At a robot's elbow this cover closes a greased gear case and carries the whole forearm. Positions count from the case's joint face and the forearm's axis. The case's rim is 20 mm wide; its outline follows a radius of 130 mm about the axis and 61 mm about three motor axes, which lie 99 mm out at −45°, 30° and 105° from the top toward the right, seen from behind. In front sits a reducer's fixed carrier, 156 mm in diameter, with its face 24 mm ahead of the joint and sixteen M8 threads on a 124 mm circle, reached only from inside the case; its rotating parts begin 31 mm ahead. A 76 mm shaft passes through. The case's rim has twelve M8 threads and two 6 mm dowels, 120 mm out at 210° and 150 mm out at 30°; the carrier has an 8 mm dowel 52 mm above the axis. Two brackets are screwed to the cover's front with two M8 screws each, 90 and 106 mm above the axis and 82 mm to either side. Grease goes in and out through two M10x1 ports in the front, and a gauge for the forearm's zero enters the rim straight below the axis. The joint must bear as much tilting in a stop as the reducer is rated for, 3.5 kN m. 2,000 a year; castings can't be aged.

The cover is a thick plate of irregular outline, which draws straight out of a die. It is gravity die cast in A356 and milled on both faces. Without ageing the alloy stays fairly soft, and that decides the screw joints.

- It is 28 mm thick, 3 mm short of the rotating parts. A recess 4 mm deep centres the carrier.
- Tilting with 3.5 kN m loads the worst carrier screw with 4 × 3,500 / (16 × 0.124) = 7.1 kN, against about 20 kN of preload. A bare M8 head would press the alloy with 290 MPa; captive 16 mm washers bring that to about 150 MPa.
- Those screws go in from behind, in counterbores 11 mm deep, and clamp 13 mm of metal.
- Twelve M8 screws round the rim hold the cover to the case, their heads sunk 9 mm. The rim has no room for washers. The same tilting loads the worst of these screws with 5.2 kN, so they must be tightened to 10 kN only: their bare heads then press the alloy with 10,000 / 69 = 145 MPa.
- The cast hole is at least 82 mm wide and clears the shaft.

The model, in FreeCAD:

```python
"""Gear case cover. Z runs forward along the forearm's axis, with the case's joint face at 272; X points up and Y to the right."""

import math
import FreeCAD as App
import Part
from FreeCAD import Vector


def polar(radius, angle, about=(0, 0)):
    return about[0] + radius * math.cos(math.radians(angle)), about[1] + radius * math.sin(math.radians(angle))


def circle(d, count, first=0, about=(0, 0)):
    return [polar(d / 2, first + k * 360 / count, about) for k in range(count)]


STOCK = 3
LEAD_IN = 0.8
PIN_PLAY, PIN_FLOAT = 0.02, 1  # of a dowel in its slot: across, and along it each way
O_RING = 143  # bore
FACE_GROOVE = (2.7, 1.55)  # wide and deep: squeezes a 2 mm cord by 22%
NOTCH, NOTCH_ANGLE = (5, 3, 7), 180
M8_PITCH, M8_CLEAR, M8_HEAD = 1.25, 9, 15
WASHER_M8 = (16, 1.6)
BRACKET_T = 5
WRIST_PAIRS, WRIST_MODULE = {"J4": (26, 73), "J5": (31, 68), "J6": (36, 63)}, 2
MOTOR_ANGLES = {"J4": -45, "J5": 30, "J6": 105}  # from the top toward the right
MOTORS_AT = [polar(WRIST_MODULE * sum(WRIST_PAIRS[j]) / 2, a) for j, a in MOTOR_ANGLES.items()]
CASE_FACE = 272
COVER_FACE = 300
CASE_LOBE, CASE_R, CASE_RIM = 61, 130, 20
CASE_OUTLINE = [*((p, CASE_LOBE) for p in MOTORS_AT), ((0, 0), CASE_R)]
J4_CARRIER = 156
J4_SEAT = 296
COVER_BOLTS = [*(polar(CASE_LOBE - CASE_RIM / 2, a + s, p) for p, a in zip(MOTORS_AT, MOTOR_ANGLES.values()) for s in (-39, 39)),
               *(polar(CASE_R - CASE_RIM / 2, a) for a in range(150, 271, 40)),
               *(polar(129, a) for a in (-7.5, 67.5))]
COVER_DOWELS = [polar(CASE_R - CASE_RIM / 2, 210), polar(CASE_LOBE - CASE_RIM / 2, MOTOR_ANGLES["J5"], MOTORS_AT[1])]
J4_CARRIER_BOLTS = circle(124, 16, 11.25)  # 20 kN each, 150 MPa under the washer; tilting in a stop asks 7.1 kN
J4_CARRIER_DOWEL = polar(52, 0)
STAY_X = (-82, 82)
STAY_BOLTS = [(z, x) for x in STAY_X for z in (90, 106)]
CASE_PORTS = [polar(122, -57), polar(126, 105)]


def belt(wheels, z, grow=0):
    """The outline stretched round circles (centre, radius), listed anticlockwise."""
    wheels = [(c, r + grow) for c, r in wheels]
    normals = [math.degrees(math.atan2(b[1] - a[1], b[0] - a[0]) - math.acos((ra - rb) / math.dist(a, b)))
               for (a, ra), (b, rb) in zip(wheels, wheels[1:] + wheels[:1])]
    edges = []
    for k, (c, r) in enumerate(wheels):
        before, after, (next_c, next_r) = normals[k - 1], normals[k], wheels[(k + 1) % len(wheels)]
        edges.append(Part.makeCircle(r, Vector(*c, z), Vector(0, 0, 1), before, before + (after - before) % 360))
        edges.append(Part.makeLine(Vector(*polar(r, after, c), z), Vector(*polar(next_r, after, next_c), z)))
    return Part.Wire(edges)


def hole(at, d, top, bottom):
    """A round hole or pocket from station top to station bottom; its cutter starts 0.5 outside."""
    beyond = top + math.copysign(0.5, top - bottom)
    return Part.makeCylinder(d / 2, abs(beyond - bottom), Vector(*at, min(beyond, bottom)))


def slot(points, d, top, bottom):
    """What a cutter sweeps from point to point."""
    beyond = top + math.copysign(0.5, top - bottom)
    outline = belt([(p, d / 2) for p in points], min(beyond, bottom))
    return Part.Face(outline).extrude(Vector(0, 0, abs(beyond - bottom)))


def pin_slot(at, angle, d, top, bottom):
    """A dowel's slot, so that its dowel only clocks the joint."""
    return slot([polar(s * PIN_FLOAT, angle, at) for s in (-1, 1)], d + PIN_PLAY, top, bottom)


def tap(at, d, top, bottom, pitch):
    """A thread down to station bottom, and its core two pitches deeper."""
    return [hole(at, d, top, bottom), hole(at, d - pitch, bottom, bottom - 2 * pitch)]


def case_cover_skin():
    draft = math.tan(math.radians(2))
    outlines = [belt(CASE_OUTLINE, z, 0.5 - (z - CASE_FACE + STOCK) * draft) for z in (CASE_FACE, COVER_FACE)]
    skin = Part.makeLoft(outlines, True, True)
    return skin.cut(Part.makeCone(41, 42, COVER_FACE - CASE_FACE + 2 * STOCK, Vector(0, 0, CASE_FACE - STOCK)))


cuts = []

# Carrier bolts, from the joint face
for p in J4_CARRIER_BOLTS:
    cuts += [hole(p, WASHER_M8[0] + 2, CASE_FACE, CASE_FACE + 11), hole(p, M8_CLEAR, CASE_FACE + 11, J4_SEAT + 1)]

# Cover dowels: a reamed hole, and a slot that points at it
cuts.append(hole(COVER_DOWELS[0], 6, CASE_FACE, CASE_FACE + 11))
cuts.append(Part.makeCone(3, 3 - 0.04, 1, Vector(*COVER_DOWELS[0], CASE_FACE + 11)))
(x0, y0), (x1, y1) = COVER_DOWELS
cuts.append(pin_slot(COVER_DOWELS[1], math.degrees(math.atan2(y1 - y0, x1 - x0)), 6, CASE_FACE, CASE_FACE + 11))

# Carrier seat with its lead-in, O-ring groove and dowel slot
cuts.append(hole((0, 0), J4_CARRIER, COVER_FACE, J4_SEAT))
cuts.append(Part.makeCone(J4_CARRIER / 2, J4_CARRIER / 2 + LEAD_IN + 0.5, LEAD_IN + 0.5, Vector(0, 0, COVER_FACE - LEAD_IN)))
groove_d = O_RING + 2
groove = hole((0, 0), groove_d + FACE_GROOVE[0], J4_SEAT, J4_SEAT - FACE_GROOVE[1])
cuts.append(groove.cut(Part.makeCylinder((groove_d - FACE_GROOVE[0]) / 2, 10, Vector(0, 0, J4_SEAT - 5))))
cuts.append(pin_slot(J4_CARRIER_DOWEL, 0, 8, J4_SEAT, J4_SEAT - 8.5))

# A mastering notch in the rim
wide, deep, long = NOTCH
cuts.append(slot([polar(r, NOTCH_ANGLE) for r in (CASE_R - long + wide / 2, CASE_R + wide)], wide, COVER_FACE, COVER_FACE - deep))

# Cover bolts
for p in COVER_BOLTS:
    cuts += [hole(p, M8_HEAD, COVER_FACE, COVER_FACE - 9), hole(p, M8_CLEAR, COVER_FACE - 9, CASE_FACE - 1)]

# Stay bolts: the threads, two pitches past the screws' tips
for p in STAY_BOLTS:
    cuts += tap(p, 8, COVER_FACE, COVER_FACE + BRACKET_T - 16 - math.ceil(2 * M8_PITCH), M8_PITCH)

# Inlet and outlet of the grease space: M10x1, and a passage on
for p in CASE_PORTS:
    cuts += [*tap(p, 10, COVER_FACE, COVER_FACE - 10, 1), hole(p, 5, COVER_FACE - 10, CASE_FACE - 1)]

cover = case_cover_skin()
for tool in cuts:
    cover = cover.cut(tool)

result = cover
Part.show(result)
```
